A surveying instrument senses its own lean by the surface of an oil pool, and this housing holds that sensor's parts in line. It hangs under a flat seat in the frame (z 0, centred on the optical axis), with M2.5 threads at x and y ±16 mm and a 1.5 mm deep shoulder at x −20 to square it. From the top down come a sealed glass cell of 36 × 10 mm with a 6 mm lens cemented under it, 2 mm thick and of 15 mm focal length; a 12 × 0.5 mm glass reticle in the lens's focus; and a sensor board, whose parts need 1.8 mm under the reticle. Only the middle 3 mm of the oil is flat enough to use, one second of arc moves the image by just 0.2 µm, stray light must be kept out, and a gear wheel turns 34.5 mm under the seat; 1,500 a year, jolted at 3 g.

An image that moves 0.2 µm a second allows no screwed joint between lens and reticle, so one piece of aluminium holds both. It is milled from 6061-T6 plate and anodised black against stray light.

The head is 40 mm square and 12 mm thick. Its pocket is 10.3 mm deep, so the 10 mm cell lies 0.3 mm under the seat and the screws never squeeze the glass. They pass through the corners, outside the cell, and one flat side meets the frame's shoulder.

Under the cell a 6.5 mm recess clears the lens, and a 3 mm hole below it is the stop that admits only the flat middle of the pool. A tube 18 mm across continues down to −28.78 mm. Its end is bored 2.3 mm deep for the reticle, which puts the reticle's lower face at −26.98 mm, 14.68 mm under the lens, and leaves 1.8 mm for the sensor. At the plain 15 mm, −27.3 mm, that face would miss the sharpest image, for two reasons. The reticle's own 0.5 mm of glass moves the focus down by 0.5 × (1 − 1/1.52) = 0.17 mm. And the lens, whose flat side is cemented to the cell, bends the rays at the edge of the 3 mm stop too strongly: they cross the lens 1.57 mm off its axis, since the stop lies 0.5 mm under it, and meet 0.72 mm above those near the axis. Taken over all the rays, the blur is smallest about two thirds of the way up, at 0.49 mm. So the face lies 0.49 − 0.17 = 0.32 mm higher. The oil then sends a point of the reticle back as a spot of 0.10 mm; at −27.3 mm it would be 0.23 mm, and at −27.47 mm, with only the glass allowed for, 0.30 mm. The 0.10 mm that remains is the lens's own blur, which is even all round and doesn't move the middle of the image. The tube ends 5.7 mm over the gear wheel, which leaves room for the board that closes it.

The model, in build123d:

```python
"""Tilt housing."""

import math
from collections import namedtuple
from build123d import *

TILT_W = 40
TILT_H = 12
TILT_TUBE_D = 18
TILT_SCREW_PITCH = 32
CELL_D, CELL_Z, TILT_LENS, TILT_F, TILT_STOP_D, TILT_STOP_Z, TILT_RETICLE = 36, (-10.3, -0.3), (6, 1.4, 0.6), 15, 3, (-13.8, -12.8), (12, 0.5)
GLASS_SHIFT = TILT_RETICLE[1] * (1 - 1 / 1.52)  # the reticle's own glass moves the focus down
EDGE_SHIFT = 0.49  # rays at the stop's edge meet early, so the blur is smallest this much higher
TILT_FOCUS_Z = CELL_Z[0] - sum(TILT_LENS[1:]) - TILT_F - GLASS_SHIFT + EDGE_SHIFT
TILT_END_Z = TILT_FOCUS_Z - 1.8
TILT_SCREWS = [(x * TILT_SCREW_PITCH / 2, y * TILT_SCREW_PITCH / 2) for x in (-1, 1) for y in (-1, 1)]
Z = Vector(0, 0, 1)
SUB = Mode.SUBTRACT
COARSE = {2: 0.4, 2.5: 0.45, 3: 0.5, 4: 0.7, 5: 0.8}


def rect(u0, u1, v0, v1):
    return [(u0, v0), (u1, v0), (u1, v1), (u0, v1)]


def centred(size):
    return rect(-size[0] / 2, size[0] / 2, -size[1] / 2, size[1] / 2)


def outline(points, radius=0, inset=0):
    """A closed line through corners (u, v) or (u, v, radius), moved inward by inset."""
    if sum(a[0] * b[1] - a[1] * b[0] for a, b in zip(points, points[1:] + points[:1])) < 0:
        points = points[::-1]
    corners = []
    for before, p, after in zip(points[-1:] + points, points, points[1:] + points[:1]):
        at = Vector(p[:2])
        a, b = (at - Vector(before[:2])).normalized(), (Vector(after[:2]) - at).normalized()
        turn = math.atan2(a.cross(b).Z, a.dot(b))
        inward = Z.cross(a + b).normalized()
        at += inward * (inset / math.cos(turn / 2))
        r = p[2] if len(p) > 2 else radius
        r = r and max(r - math.copysign(1, turn) * inset, 0.3)
        leg = r * abs(math.tan(turn / 2))
        corners.append((at - a * leg, at + inward * math.copysign(r / math.cos(turn / 2) - r, turn), at + b * leg, r))
    edges = []
    for (start, middle, end, r), following in zip(corners, corners[1:] + corners[:1]):
        edges += [Edge.make_three_point_arc(start, middle, end)] if r else []
        edges += [Edge.make_line(end, following[0])] if (following[0] - end).length > 1e-6 else []
    return Wire(edges)


def prism(plane, points, start, end, radius=0, inset=0):
    return Solid.extrude(plane.offset(start) * Face(outline(points, radius, inset)), plane.z_dir * (end - start))


def spun(profile, at=(0, 0, 0), way=Z):
    """A body of revolution from (radius, height) points."""
    section = Plane.XZ * Face(outline(profile))
    return Plane(at, z_dir=way) * Solid.revolve(section, 360, Axis.Z)


def post(at, way, d, length, draft=0):
    """A round boss or pin, d across at its start; it widens by draft degrees a side."""
    return spun([(0, 0), (d / 2, 0), (d / 2 + length * math.tan(math.radians(draft)), length), (0, length)], at, way)


class Hole(namedtuple("Hole", "kind at way d depth through sink pitch", defaults=(False, 0, 0))):
    """A machined hole: drill, tap, ream, bore or flat (a counterbore), from at along way."""

    @property
    def lead(self):
        return self.pitch or COARSE[self.d]

    @property
    def core(self):
        return round((self.d - (self.lead if self.kind == "tap" else 0.2)) * 20) / 20 if self.kind in ("tap", "ream") else self.d

    @property
    def drilled(self):
        return self.depth + (0 if self.through else 3 * self.lead if self.kind == "tap" else 0.6 * (self.kind == "ream"))

    def solid(self):
        r, core, mouth = self.d / 2, self.core / 2, max(self.sink, self.d) / 2
        side = [(mouth, -0.6), (mouth, 0), (r, mouth - r)] if self.sink else [(r, -0.6)]
        if self.through or self.kind in ("bore", "flat"):
            return spun([(0, -0.6), *side, (r, self.depth), (0, self.depth)], self.at, self.way)
        step = [(r, self.depth), (core, self.depth)] if core < r else []
        return spun([(0, -0.6), *side, *step, (core, self.drilled), (0, self.drilled + core * math.tan(math.radians(20)))], self.at, self.way)


def drill(holes):
    add([hole.solid() for hole in holes], mode=SUB)


TILT_HOLES = [*[Hole("drill", (u, v, 0), -Z, 2.7, TILT_H, True) for u, v in TILT_SCREWS], Hole("flat", (0, 0, 0), -Z, CELL_D + 0.1, -CELL_Z[0]),
    Hole("flat", (0, 0, 0), -Z, TILT_LENS[0] + 0.5, -TILT_STOP_Z[1]), Hole("drill", (0, 0, TILT_STOP_Z[1]), -Z, TILT_STOP_D, 1, True),
    Hole("flat", (0, 0, TILT_END_Z), Z, TILT_RETICLE[0] + 0.1, TILT_FOCUS_Z + TILT_RETICLE[1] - TILT_END_Z), Hole("flat", (0, 0, TILT_END_Z), Z, 10, TILT_STOP_Z[0] - TILT_END_Z)]

with BuildPart() as housing:  # the cell lies in its head; reticle and board close its tube
    add(prism(Plane.XY, centred((TILT_W, TILT_W)), -TILT_H, 0, 3))
    add(post((0, 0, -TILT_H), -Z, TILT_TUBE_D, -TILT_H - TILT_END_Z))
    drill(TILT_HOLES)

result = housing.part
```
